This piece turns on a robot's base and carries the shoulder; 300 are needed a year. Heights are from the floor, distances from the vertical axis.

Below, it sits on a reducer's output at 455 mm: 166 mm pilot, eight M10 on a 146 mm circle, one 10 mm dowel. A fixed tower, 230 mm across, stands under it up to 409 mm. The first motor stands upright at 490 mm, with a 126 mm flange, a 110 mm pilot and four M8 on a 130 mm circle.

The shoulder axis is level, 260 mm forward and 675 mm up. Its reducer has a 186 mm pilot and twelve M10 on a 204 mm circle, and seats 29 mm to one side of the middle. A motor flange with a 172 mm pilot and six M6 on a 204 mm circle seats 50 mm to the other. Both must share one axis.

The piece also covers the base's open drum, 458 mm across and 352 mm high, and passes six M32 cable glands. It carries a hose strut and a chain bracket on two M8 each, and a cable clamp on two M6. The end stops of both axes meet it: a slider on the base, 267 mm out, and two buffers on the arm, 156 mm from the shoulder axis. Each reducer gives 2,400 Nm at its peak.

Three shapes follow from the neighbours: a disc over the drum, a hub over the reducer and a leg that leans forward to a ring at the shoulder. I join them in one sand casting of A356, brought to T6. In iron it would weigh about 2.6 times as much.

The disc is 490 mm across, with its underside at 358 mm, 6 above the drum. A bell in the hub clears the tower by about 4 mm all round. The first motor stands in a well 152 mm wide. The leg has a pocket in each flank, which leaves a 16 mm web between two flanges, with a rib across. Behind the shoulder the leg is hollow, and 5.9 mm of metal is left between that hollow and the 226 mm recess for the reducer's flange. With the hollow's face 4 mm nearer the ring only 1.9 mm would be left, and a sand core can shift that far.

The shoulder ring is 256 mm across. Its two close bores are cut in one set-up, so that motor and reducer line up. At the foot, eight M10 screws hold 8 × 40 kN × 0.15 × 0.073 m = 3,500 Nm by friction, and the dowel only clocks the piece in a slot. Cast lugs at the ring and on the disc's rim serve as end stops.

The model, in build123d:

```python
"""Column. The origin is on the floor, on the vertical axis, A1; A2 is the shoulder's axis, and forward is -X."""

import functools
import math
from bisect import bisect
from typing import NamedTuple
from build123d import *

shoulder_x, shoulder_z = -260, 675
stock = 3  # on cast faces that are machined
draft = 1.5
fit = 0.04  # the play across a dowel's slot
gland = 1.6  # the room for a seal that is 2 thick
lead_in = 0.6
slot_play = 2  # along a dowel's slot
key_play = 0.2  # over the back of a parallel key
pitches = {3: 0.5, 4: 0.7, 5: 0.8, 6: 1, 8: 1.25, 10: 1.5, 12: 1.75}
clearance = {3: 3.4, 4: 4.5, 5: 5.5, 6: 6.6, 8: 9, 10: 11, 16: 16.5}
washers = {4: (4.3, 10, 2), 8: (8.4, 16, 1.6), 10: (10.5, 20, 2)}  # hardened to 300 HV; the M4 is a thick one, the others are ISO 7089
ways = {"+X": (1, 0, 0), "-X": (-1, 0, 0), "+Y": (0, 1, 0), "-Y": (0, -1, 0), "+Z": (0, 0, 1), "-Z": (0, 0, -1)}


def facing(way, x=0, y=0, z=0):
    """The plane through a point that looks along one of the axes."""
    return Plane((x, y, z), (0, 1, 0) if way[1] == "X" else (1, 0, 0), ways[way])


def polar(r, angle):
    return r * math.cos(math.radians(angle)), r * math.sin(math.radians(angle))


def ring(circle, count, start=0):
    return [polar(circle / 2, start + 360 * k / count) for k in range(count)]


def mirrored(points):
    """A half outline and its mirror image about X."""
    return points + [(x, -y, *rest) for x, y, *rest in points[::-1] if y]


def outline(points):
    """A face through points (x, y), or (x, y, radius) at a rounded corner."""
    spots, runs = [Vector(p[0], p[1]) for p in points], []
    for k, (here, point) in enumerate(zip(spots, points)):
        back, on = (spots[k - 1] - here).normalized(), (spots[(k + 1) % len(spots)] - here).normalized()
        if len(point) == 2:
            runs.append([here])
            continue
        half = math.radians(back.get_angle(on)) / 2
        reach, rise = point[2] / math.tan(half), point[2] / math.sin(half) - point[2]
        runs.append([here + back * reach, here + (back + on).normalized() * rise, here + on * reach])
    edges = []
    for run, following in zip(runs, runs[1:] + runs[:1]):
        if len(run) == 3:
            edges.append(Edge.make_three_point_arc(*run))
        if (following[0] - run[-1]).length > 1e-6:
            edges.append(Edge.make_line(run[-1], following[0]))
    face = Face(Wire(edges))
    return face if face.normal_at().Z > 0 else -face


def spin(points, plane=Plane.XY, mode=Mode.ADD):
    """Revolves a (radius, height) profile about the plane's normal."""
    upright = Plane(plane.origin, plane.x_dir, -plane.y_dir)
    revolve(upright * outline(points), Axis(plane.origin, plane.z_dir), mode=mode)


def tube(inner, outer, start, stop, plane=Plane.XY, mode=Mode.ADD):
    spin([(inner / 2, start), (outer / 2, start), (outer / 2, stop), (inner / 2, stop)], plane, mode)


def roof(plane, angle=draft):
    """Takes away all above a ridge that lies along the plane's X, so that the face draws to both sides."""
    fall = 300 * math.tan(math.radians(angle))
    gable = Plane(plane.origin, plane.y_dir, plane.x_dir) * outline([(-300, -fall), (0, 0), (300, -fall), (300, 200), (-300, 200)])
    extrude(gable, 300, both=True, mode=Mode.SUBTRACT)


class Flat(NamedTuple):
    """A milled rectangle: its floor, and all that stands up to rise above it. With a corner radius it has walls; lead: with a lead-in chamfer."""
    floor: Plane
    length: float
    width: float
    rise: float
    corner: float = 0
    lead: bool = False


class Seat(NamedTuple):
    """A milled round floor. hole: what is open already; island: a spigot that is left; wall: False where it runs out; lead: with a lead-in chamfer."""
    floor: Plane
    d: float
    rise: float
    hole: float = 0
    island: float = 0
    wall: bool = True
    lead: bool = False


class Key(NamedTuple):
    """A parallel key to DIN 6885 A; sunk is the depth of its seat in the shaft."""
    width: int
    height: int
    length: int
    sunk: float

    @property
    def corner(self):
        return self.width / 2 - 0.05

    def top(self, d):
        """From the axis of a shaft to the bottom of the keyway in its hub."""
        return d / 2 - self.sunk + self.height + key_play

    def seat(self, d, z):
        return Flat(facing("+X", d / 2 - self.sunk, z=z), self.width, self.length, self.sunk + key_play, self.corner)


class Holes(NamedTuple):
    """Holes that run into a face: drill, ream, sink (flat bottom) or tap; blind ones end in the drill's point."""
    kind: str
    face: Plane
    points: list
    d: float
    depth: float
    through: bool = False
    fine: float = 0

    @property
    def pitch(self):
        return self.fine or pitches[self.d]

    @property
    def drill(self):
        return self.d - self.pitch if self.kind == "tap" else self.d

    @property
    def drill_depth(self):
        return self.depth + (3 * self.pitch if self.kind == "tap" and not self.through else 0)


def machine(features):
    """Cuts flats, seats and holes into the part that is being built."""
    for f in features:
        if isinstance(f, Flat):
            with BuildSketch(f.floor) as pocket:
                RectangleRounded(f.length, f.width, f.corner) if f.corner else Rectangle(f.length, f.width)
            extrude(f.floor * pocket.sketch_local, f.rise, mode=Mode.SUBTRACT)
            if f.lead:
                extrude(f.floor.offset(f.rise - lead_in) * pocket.sketch_local, lead_in, taper=-45, mode=Mode.SUBTRACT)
        elif isinstance(f, Seat):
            inner, outer, under = f.island / 2, f.d / 2, f.rise - lead_in
            mouth = [(outer, under), (outer + lead_in, f.rise)] if f.lead and not f.island else [(outer, f.rise)]
            spigot = [(inner - lead_in, f.rise), (inner, under)] if f.lead and f.island else [(inner, f.rise)]
            spin([(inner, 0), (outer, 0), *mouth, *spigot], f.floor, Mode.SUBTRACT)
        else:
            point = 0 if f.through or f.kind == "sink" else 0.18 * f.drill  # 140 degrees
            core = [(f.drill / 2, -f.depth), (f.drill / 2, -f.drill_depth)] if f.drill_depth > f.depth else []
            profile = [(0, 1), (f.d / 2, 1), (f.d / 2, -f.depth), *core, (0, -f.drill_depth - point)]
            hole = Solid.revolve(Plane.XZ * outline(profile), 360, Axis.Z)
            add([f.face.location * Pos(x, y) * hole for x, y in f.points], mode=Mode.SUBTRACT)


def bore(floor, d, depth, hole=0):
    return Seat(floor, d, depth, hole, lead=True)


def clear(face, points, size, depth):
    return Holes("drill", face, points, clearance[size], depth, True)


middle = [(0, 0)]


def dowel_slot(face, centre, point, d, depth):
    """For a dowel that only clocks a piece: it points at the pilot or dowel that centres it"""
    turn = math.degrees(math.atan2(point[1] - centre[1], point[0] - centre[0]))
    return Flat(Plane(face.location * Pos(*point, -depth) * Rot(0, 0, turn)), d + slot_play, d + fit, depth, d / 2 - 0.5, lead=True)


def notch(face):
    """The reference notch into which a gauge cartridge's pin is pressed to zero an axis."""
    return Holes("drill", face, middle, 5, 0.5)


def notched_pad(face, d=16):
    return [Seat(face, d, 5), notch(face)]


def even(rows, count):
    """Rows at even steps, on curves that pass through the given ones and never overshoot them."""
    rates = [[(v - u) / (b[0] - a[0]) for u, v in zip(a, b)] for a, b in zip(rows, rows[1:])]
    slopes = [rates[0], *([2 * p * q / (p + q) if p * q > 0 else 0 for p, q in zip(a, b)] for a, b in zip(rates, rates[1:])), rates[-1]]
    out = []
    for i in range(count):
        x = rows[0][0] + (rows[-1][0] - rows[0][0]) * i / (count - 1)
        k = min(bisect([r[0] for r in rows], x), len(rows) - 1) - 1
        h = rows[k + 1][0] - rows[k][0]
        t = (x - rows[k][0]) / h
        out.append([(1 + 2 * t) * (1 - t) ** 2 * a + t * (1 - t) ** 2 * h * p + t * t * (3 - 2 * t) * b + t * t * (t - 1) * h * q
                    for a, b, p, q in zip(rows[k], rows[k + 1], slopes[k], slopes[k + 1])])
    return out


def softened(points, height):
    """A level outline through points (x, y, setback), each corner eased over its setback."""
    spots = [Vector(x, y, height) for x, y, _ in points]
    runs = [[here + (spots[k - 1] - here).normalized() * p[2], here, here + (spots[(k + 1) % len(spots)] - here).normalized() * p[2]]
            for k, (here, p) in enumerate(zip(spots, points))]
    return Wire([edge for run, following in zip(runs, runs[1:] + runs[:1]) for edge in (Edge.make_bezier(*run), Edge.make_line(run[2], following[0]))])


class Motor(NamedTuple):
    """IEC 60072 flange at z = 0, shaft toward +Z, plugs and key on the +X side; centre is the size and depth of the DIN 332 thread in the shaft's end."""
    frame: int
    length: int
    flange: int
    pilot: int
    circle: int
    screw: int
    hole: float
    shaft: int
    shaft_length: int
    key: Key
    centre: tuple

    @property
    def screws(self):
        return ring(self.circle, 4, 45)

    @property
    def key_seat(self):
        return self.key.seat(self.shaft, self.shaft_length / 2 + 2)

    @property
    def centre_tap(self):
        return Holes("tap", facing("+Z", z=self.shaft_length), middle, *self.centre)

    @property
    def plugs(self):
        return [(self.frame / 2 + 16, y, 55 - self.length) for y in (-16, 16)]


class Cycloid(NamedTuple):
    """Output face at z = 0, the unit below it; depths are positive."""
    flange: int
    case_circle: int
    pilot: int
    carrier: int
    output_circle: int
    screw: int
    length: int
    front: int
    back: int
    crank_radius: int
    throw: float

    @property
    def case_screws(self):
        return ring(self.case_circle, 12, 15)

    @property
    def output_screws(self):
        return ring(self.output_circle, 4, 29) + ring(self.output_circle, 4, 61)

    @property
    def output_dowels(self):
        return [polar(self.output_circle / 2, 180)]  # over a post of the carrier, where an anvil passes between two crankshafts

    @property
    def cranks(self):
        return ring(2 * self.crank_radius, 3)

    @property
    def disc(self):
        return self.length // 8 + 1

    @property
    def disc_levels(self):
        return -self.front - 6 - self.disc, -self.front - 7 - 2 * self.disc

    @property
    def bearing_levels(self):
        return -self.front - 4, self.disc_levels[1] - 12


main_motor = Motor(126, 262, 14, 110, 130, 8, 9, 24, 50, Key(8, 7, 40, 4), (8, 19))
main_gear = Cycloid(221, 204, 186, 166, 146, 10, 80, 22, 46, 48, 1.5)
plug_thread = 12  # oil plugs and gauge cartridges, M12 x 1.5
plug_pitch = 1.5
output_dowel = (10, 24)  # diameter and length; the pilot centres the piece, and this dowel clocks it; the screws alone hold 3,500 Nm by friction
output_slot = (output_dowel[0], output_dowel[1] / 2 + 2)  # width and depth
a1_face = 455  # the A1 reducer's output
tower_r = 115
loop_end = 138
harness_screws = [(165, 17), (200, 17)]
rod_x = 267
slider_size = (34, 50)
a1_gauge = polar(225, 130)
stop_size = 45
stop_overrun = 2  # a buffer meets its lug squarely, so many degrees past the axis's range
main_buffer = (40, 50)
ranges = [(-185, 185), (-155, 35), (-130, 154), (-350, 350), (-130, 130), (-350, 350)]
a2_zero = -100


def stop_face(buffer, angle, side, *radii):
    """Points of a lug's face, which a buffer meets when the link arm lies at that angle; side is 1 if it comes anticlockwise."""
    (x, z), (u, v) = polar(1, angle + side * stop_overrun), polar(stop_size / 2 + buffer[1], angle + side * (stop_overrun + 90))
    return [(r * x + u, r * z + v, 3) for r in radii]


disc_r, disc_under, disc_top = 245, 358, 370
disc_skin = disc_under - stock / 2  # as cast
hub_foot_r, hub_top_r, a1_motor_face = 139, 124, 490
a1_washer = a1_face + 21
bell_r = tower_r + 4
well = 76  # half the width of the A1 motor's well
ring_r, ring_near, ring_far = 128, -70, 62
shoulder_seat, shoulder_recess, shoulder_pilot = -50, 228, 172
a2_face = 75  # the A2 reducer's output
gland_length = 2.6  # of the O-ring that keeps the oil from the flange's screws
web = 16
leg_rows = [  # height, front, half width there, where it starts to flare, rear, half width there
    (364, -210, 76, -118, 10, 124), (420, -250, 71, -140, 5, 119), (480, -290, 66, -155, -5, 110), (540, -328, 62, -150, -48, 98),
    (600, -360, 59, -135, -86, 79), (660, -378, 58, -160, -115, 63), (720, -366, 57, -195, -143, 58), (756, -338, 56, -228, -176, 57)]
leg_pocket = [(-315, 542, 10), (-203, 398, 14), (-108, 398, 10), (-108, 505, 20), (-150, 540, 16)]
leg_room, leg_room_half = [(-70, 512), (-70, 578), (-100, 578, 8), (-132, 660, 6), (-163, 603, 60), (-213, 556, 4), (-144, 556, 16), (-94, 512, 6)], 46  # it leaves 5.9 of wall round the recess for the A2 reducer's flange
leg_rib = (-158, 12, 56)  # where it divides the pocket, its thickness, and half its width
leg_window = [(-44, 622, 8), (-10, 622, 8), (-10, 690, 8), (-38, 690, 8)]
a1_lug = [(-205, disc_under + 1), (-rod_x - slider_size[0] / 2, disc_under + 1, 3), (-rod_x - slider_size[0] / 2, 392, 6), (-225, 404)]  # it pushes the stop that slides on the base
a1_lug_half, a2_lug_top = 15, 76
a2_lugs = [[*stop_face(main_buffer, 180 + ranges[1][1], 1, 95, 178), (-72, -182, 10), (-10, -204, 3), (-16, -124, 3)],  # from the shoulder's axis
           [*stop_face(main_buffer, 180 + ranges[1][0], -1, 95, 165), (178, -82, 3), (140, -82, 3)]]
a2_gauge, a2_notch = 156, a2_lug_top - 2  # behind the axis
a2_notch_x, a2_notch_z = polar(a2_gauge, 90 + a2_zero)
COLUMN_CLAMP = Plane((0, 0, disc_under), (*polar(1, loop_end), 0), (0, 0, -1))
earth_place = (-30, 165)
column_earth = facing("+Z", *earth_place, disc_top)
flange_screws = [polar(102, a) for a in (0, 84, 96, 180, 264, 276)]
gland_thread, gland_places = 32, [(-15, -170), (172, -80), (-75, 170), (190, 20), (170, 85), (135, 135)]  # A1, A2, arm, air; sealant feed and return
strut_x, strut_y = 107, -156  # the back of its web
strut_screws = [(strut_x, strut_y - 22), (strut_x, strut_y - 40)]
chain_y = 70
chain_pitch = 80
chain_depth = 54
chain_r = chain_pitch / 2 / math.sin(math.radians(15))
bracket_x, bracket_y = 20, chain_y + chain_r - chain_depth / 2
bracket_screws = [(bracket_x + x, bracket_y + 22) for x in (-30, 30)]
A2 = facing("+Y", shoulder_x, z=shoulder_z)
a2_seat = a2_face - main_gear.back


def at_shoulder(way, y):
    return facing(way, shoulder_x, y, shoulder_z)


column_cuts = [
    Seat(facing("-Z", z=disc_under), 2 * disc_r + 6, stock, 2 * bell_r - 6, wall=False),
    Seat(facing("-Z", z=a1_face - 4), 200, stock, main_motor.pilot - 10),
    bore(facing("-Z", z=a1_face), main_gear.carrier, 4, main_motor.pilot - 10),
    Flat(facing("+Z", 38, z=a1_motor_face), 204, 2 * well - 6, 8, 20),
    Seat(facing("-Z", z=a1_motor_face + 1), main_motor.pilot, a1_motor_face + 1 - a1_face, main_motor.pilot - 10),  # in one set-up with the reducer's seat
    bore(facing("+Z", z=a1_motor_face - 1.5), main_motor.pilot, 1.5, main_motor.pilot - 10),
    clear(facing("-Z", z=a1_face), main_gear.output_screws, main_gear.screw, a1_motor_face + stock - a1_face),
    Holes("sink", facing("+Z", z=a1_motor_face + stock), main_gear.output_screws, washers[main_gear.screw][1] + 1, a1_motor_face + stock - a1_washer),
    dowel_slot(facing("-Z", z=a1_face), *middle, *main_gear.output_dowels, *output_slot),
    Holes("tap", facing("+Z", z=a1_motor_face), main_motor.screws, main_motor.screw, 19),
    Flat(facing("+Z", strut_x, strut_y - 32, disc_top), 62, 78, 14, 11),
    Flat(facing("+Z", bracket_x, bracket_y + 22, disc_top), 120, 70, 10, 11),
    Holes("tap", facing("-Z", z=disc_under), [(x, -y) for x, y in strut_screws + bracket_screws], 8, disc_top - disc_under + 8, True),
    *[Seat(facing("+Z", x, y, disc_top), 48, 14) for x, y in gland_places],
    Holes("tap", facing("-Z", z=disc_under), [(x, -y) for x, y in gland_places], gland_thread, disc_top - disc_under + 8, True, 1.5),
    Holes("tap", COLUMN_CLAMP, harness_screws, 6, disc_top - disc_under + 8, True),
    Seat(column_earth, 18, 14),
    Holes("tap", facing("-Z", *earth_place, disc_under), middle, 6, disc_top - disc_under + 8, True),
    Seat(facing("+Z", *a1_gauge, disc_top), 24, 14),
    Holes("tap", facing("-Z", *a1_gauge, disc_under), middle, plug_thread, disc_top - disc_under + 8, True, plug_pitch),
    *notched_pad(facing("+Y", shoulder_x + a2_notch_x, a2_notch, shoulder_z + a2_notch_z)),
    Seat(at_shoulder("+Y", a2_seat), main_gear.flange + 5, ring_far - a2_seat + 1, main_gear.pilot - 10),
    bore(at_shoulder("+Y", a2_face - main_gear.length - 2), main_gear.pilot, main_gear.length - main_gear.back + 2, shoulder_pilot - 12),
    Seat(at_shoulder("+Y", shoulder_seat - 1), shoulder_pilot, a2_face - main_gear.length - 1 - shoulder_seat, shoulder_pilot - 12),  # in one set-up with the reducer's seat
    Holes("tap", at_shoulder("+Y", a2_seat), main_gear.case_screws, main_gear.screw, 24),
    Seat(at_shoulder("-Y", shoulder_seat), shoulder_recess, shoulder_seat - ring_near + 1, shoulder_pilot - 10),
    bore(at_shoulder("-Y", shoulder_seat + gland_length), shoulder_pilot + 2 * gland, gland_length, shoulder_pilot - 10),
    Holes("tap", at_shoulder("-Y", shoulder_seat), flange_screws, 6, 14),
]
column_plug = facing("+Z", shoulder_x, -24, shoulder_z + ring_r)
a1_vent = facing("+X", hub_top_r + 4, z=a1_face + 17)  # opened while the A1 reducer is filled or drained through its hose
column_jig_holes = [holes for plug, depth in ((column_plug, 52), (a1_vent, 74))  # the A2 oil filler and the A1 vent
                    for holes in (Holes("tap", plug, middle, plug_thread, 14, fine=plug_pitch), Holes("drill", plug, middle, 8, depth, True))]


@functools.cache
def column_body():
    with BuildPart() as disc:
        tube(0, 2 * disc_r, disc_skin, disc_top + 10)
        roof(facing("+Z", z=disc_top + 6), 1.1)
        fillet(disc.edges().filter_by(GeomType.ELLIPSE), 4)
    with BuildPart() as hub:
        spin([(0, disc_under), (hub_foot_r + 12, disc_under), (hub_foot_r + 12, disc_top), (hub_foot_r, disc_top + 12, 14), (hub_top_r, a1_motor_face + 7, 20), (0, a1_motor_face + 7)])
        roof(facing("+Z", z=a1_motor_face + 6))
    with BuildPart() as pockets:
        extrude(facing("-Y", y=web / 2) * outline(leg_pocket), 125, (0, 1, 0), taper=-2)
        fillet(pockets.faces().sort_by(Axis.Y)[0].edges(), 6)
        mirror(about=Plane.XZ)
    with BuildPart() as column:
        levels = [softened(mirrored([(front - 3, 0, 10), (front, wide, 18), (knee, wide + 1, 0.5 * (rear - knee)), (rear, flare, 12), (rear + 4, 0, 10)]), z)
                  for z, front, wide, knee, rear, flare in even(leg_rows, 12)]
        add(Solid.make_loft(levels))
        add(pockets.part, mode=Mode.SUBTRACT)
        x, thick, half = leg_rib
        extrude(facing("-Y") * outline([(x - thick / 2, 385), (x + thick / 2, 385), (x + thick / 2, 550), (x - thick / 2, 550)]), half, both=True, taper=draft)
        extrude(facing("-Y") * outline(a1_lug), a1_lug_half, both=True, taper=draft)
        add([disc.part, hub.part])
        spin([(0, ring_near), (ring_r - 2, ring_near, 6), (ring_r, 0), (ring_r - 2, ring_far, 6), (0, ring_far)], A2)
        for lug in a2_lugs:
            extrude(at_shoulder("-Y", 0) * outline(lug), a2_lug_top, (0, 1, 0), taper=1)
        lip, seat, waist = main_gear.flange / 2 - 1, main_gear.pilot / 2 - stock, shoulder_pilot / 2 - stock
        spin([(0, ring_near), (shoulder_recess / 2 - stock, ring_near), (shoulder_recess / 2 - 4, shoulder_seat - stock), (waist, shoulder_seat - stock), (waist - 2, 0),
              (seat - 1, 0), (seat, a2_seat + stock), (lip - 1, a2_seat + stock), (lip, ring_far), (0, ring_far)], A2, Mode.SUBTRACT)
    return column.part


@functools.cache
def motor_well():
    with BuildPart() as room:
        extrude(facing("+Z", z=a1_motor_face + stock) * outline(mirrored([(-well - 3, 0), (-well, well, 22), (well, well, 22), (well + 3, 0)])), 140)
        roof(facing("+Z", z=a1_motor_face + 135))
    return room.part


@functools.cache
def column_room():
    """The bell over the A1 reducer, the well in which the A1 motor stands, and the hollow behind the shoulder with its window."""
    with BuildPart() as window:
        extrude(facing("+X", -60) * outline(leg_window), -73, taper=draft)
        add(column_body(), mode=Mode.INTERSECT)
    with BuildPart() as room:
        throat = main_motor.pilot / 2 - stock
        spin([(0, disc_skin), (bell_r + 2, disc_skin), (bell_r, a1_face - 4 - stock, 6), (throat, a1_face - 4 - stock), (throat, a1_motor_face + 4), (0, a1_motor_face + 4)])
        add([motor_well(), window.part])
        extrude(facing("-Y") * outline(leg_room), leg_room_half, both=True)
    return room.part


with BuildPart() as column:
    add(column_body())
    add(column_room(), mode=Mode.SUBTRACT)
    machine(column_cuts + column_jig_holes)

result = column.part
```
